- Carries a worm wheel and drives a machine shaft that slides through it. Datum: the wheel's mid-plane, x along the axis.
- Machine shaft: 25 mm, key 8 x 7, through the full length; the ends lie at x = ±56.
- Wheel: bronze, bore 64, 26 wide, with a through keyway for an 18 x 11 x 36 key. Its −x face has four M5 threads, 10 deep, evenly spaced on a 76 circle, the first 45° from the keyway.
- Bearings: two, 45 x 75 x 16, inner faces at x = ±29.5.
- Lip seals for 45 mm, from x = ±47 to ±55.
- Loads: 120 Nm; 0.6 kN along the axis either way from the mesh; 2,080 N sideways at one end.
- Runs warm in oil at 93 rpm; both ends meet spray.
- 20,000 a year.

The wheel needs a broad face to bolt to, while the bearings need only 45 mm. Turned from 90 mm bar, the blank would weigh 5.6 kg for a part of about 1.4 kg, so I sand cast it in iron on a core, then turn it and grind the seats.

- An 88 mm collar, 4 mm thick, takes four M5 screws into the wheel and sets its position.
- The wheel seat is 64.06 mm, a shrink fit that centres. Bronze outgrows iron when warm, so the key takes the torque.
- That key is sunk 7 mm. It lies over the output keyway, with 9.2 mm of iron between the two floors.
- Shoulders of 51 mm stop the bearings' inner rings.
- If the bore were opened right out to the output keyway's corners, 32.6 mm, 120 Nm would still give only 9 MPa of shear.
- The bore's ends have 1.5 mm chamfers to lead in the machine shaft.

The model, in CadQuery:

```python
"""Hollow shaft."""

import cadquery as cq

WHEEL_W = 26
WHEEL_BORE = 64
SHRINK_FIT = 0.06
B6009_D, B6009_W = 45, 16
OUTPUT_SHIM_W = 0.5
K5 = 0.01
END_PLAY = 0.05  # of the output; shims of 0.3 to 0.7 are picked to give it, and to centre the wheel on the worm
OUTPUT_D = 25
OUTPUT_KEY = 8
OUTPUT_KEY_TO = 15.8
SPIGOT_X = 56
SEAT_X = 46
SHOULDER_X = SEAT_X - OUTPUT_SHIM_W - END_PLAY / 2 - B6009_W
WHEEL_KEY = 18
WHEEL_KEY_L = 36
WHEEL_KEY_SUNK = 7
COLLAR_R = 44
COLLAR_W = 4
COLLAR_HOLE_D = 5.5
WHEEL_SCREW_R = 38

JOURNAL_R, HUB_R, HUB_SEAT_R = (B6009_D + K5) / 2, 25.5, (WHEEL_BORE + SHRINK_FIT) / 2
HUB_CONTOUR = [(-SPIGOT_X, JOURNAL_R - 0.5), (1 - SPIGOT_X, JOURNAL_R), (-SHOULDER_X, JOURNAL_R), (-SHOULDER_X, HUB_R),
               (-WHEEL_W / 2 - COLLAR_W, HUB_R), (-WHEEL_W / 2 - COLLAR_W, COLLAR_R), (-WHEEL_W / 2, COLLAR_R),
               (-WHEEL_W / 2, HUB_SEAT_R), (WHEEL_W / 2 - 0.5, HUB_SEAT_R), (WHEEL_W / 2 + 1, HUB_SEAT_R - 0.5), (WHEEL_W / 2 + 1, HUB_R),
               (SHOULDER_X, HUB_R), (SHOULDER_X, JOURNAL_R), (SPIGOT_X - 1, JOURNAL_R), (SPIGOT_X, JOURNAL_R - 0.5)]

bore = OUTPUT_D / 2
shaft = (
    cq.Workplane("XY")
    .polyline([*HUB_CONTOUR, (SPIGOT_X, bore + 1.5), (SPIGOT_X - 1.5, bore), (1.5 - SPIGOT_X, bore), (-SPIGOT_X, bore + 1.5)])
    .close()
    .revolve(360, (0, 0, 0), (1, 0, 0))
)
output_keyway = cq.Workplane("XY").box(2 * SPIGOT_X, OUTPUT_KEY_TO, OUTPUT_KEY, centered=(True, False, True))
wheel_keyway = (
    cq.Workplane("XZ", origin=(0, WHEEL_BORE / 2 - WHEEL_KEY_SUNK, 0))
    .slot2D(WHEEL_KEY_L, WHEEL_KEY)
    .extrude(-COLLAR_R)
)
collar_holes = (
    cq.Workplane("YZ", origin=(-WHEEL_W / 2 - COLLAR_W, 0, 0))
    .polarArray(WHEEL_SCREW_R, 45, 360, 4)
    .circle(COLLAR_HOLE_D / 2)
    .extrude(COLLAR_W)
)

result = shaft.cut(output_keyway).cut(wheel_keyway).cut(collar_holes)
```
